At the end of a floor rail, an angle bracket holds a rubber buffer that stops a creeping car. The bracket is 80 mm wide, bent from 6 mm sheet with an 8 mm inside radius; its foot is 100 mm long and its wall 95 mm high, measured outside. The buffer pushes the wall back over the foot with 3 kN, 70 mm above the foot's underside. Two of these parts, one near each edge, have to keep the wall upright, inside the bracket's outline. A car's track has four brackets, so 96 pieces are made a year.

Alone, the wall would bend just above its radius: 3 kN × 56 mm on a section of 480 mm³ is 350 MPa, more than S235 bears. A triangle in the inside corner turns that bending into push and pull in its own plane.

It is laser-cut from 6 mm S235, like the bracket, so the welds join equal thicknesses. The legs are 88 mm along the foot and 83 mm up the wall, which ends each of them 6 mm inside the bracket's edges and takes the support above the buffer's height. At the foot the pair sees 3 kN × 64 mm / (2 × 6,084 mm³) = 16 MPa.

The inner corner is clipped by 10 mm to clear the bend's radius. Both tips are cut square, 12 mm wide, so there is no thin point to burn away in welding.

The model, in build123d:

```python
"""Stop gusset."""

from functools import cache
from build123d import *

STOP_L = 100
STOP_H = 95
STOP_T = 6


def outline(points, radius=0):
    """A sketch through the points, its corners rounded."""
    turning = sum(a[0] * b[1] - b[0] * a[1] for a, b in zip(points, [*points[1:], points[0]]))
    with BuildSketch(mode=Mode.PRIVATE) as sketch:
        Polygon(*(points if turning > 0 else points[::-1]), align=None)
        if radius:
            fillet(sketch.vertices(), radius)
    return sketch.sketch


def gusset(a, b, t, clip):
    """A right triangle with legs a and b; its corner is clipped to clear a bend."""
    with BuildPart() as piece:
        extrude(outline([(clip, 0), (a, 0), (a, 2 * t), (2 * t, b), (0, b), (0, clip)]), t)
    return piece.part


@cache
def make_stop_gusset():
    return gusset(STOP_L - 2 * STOP_T, STOP_H - 2 * STOP_T, STOP_T, 10)


result = make_stop_gusset()
```
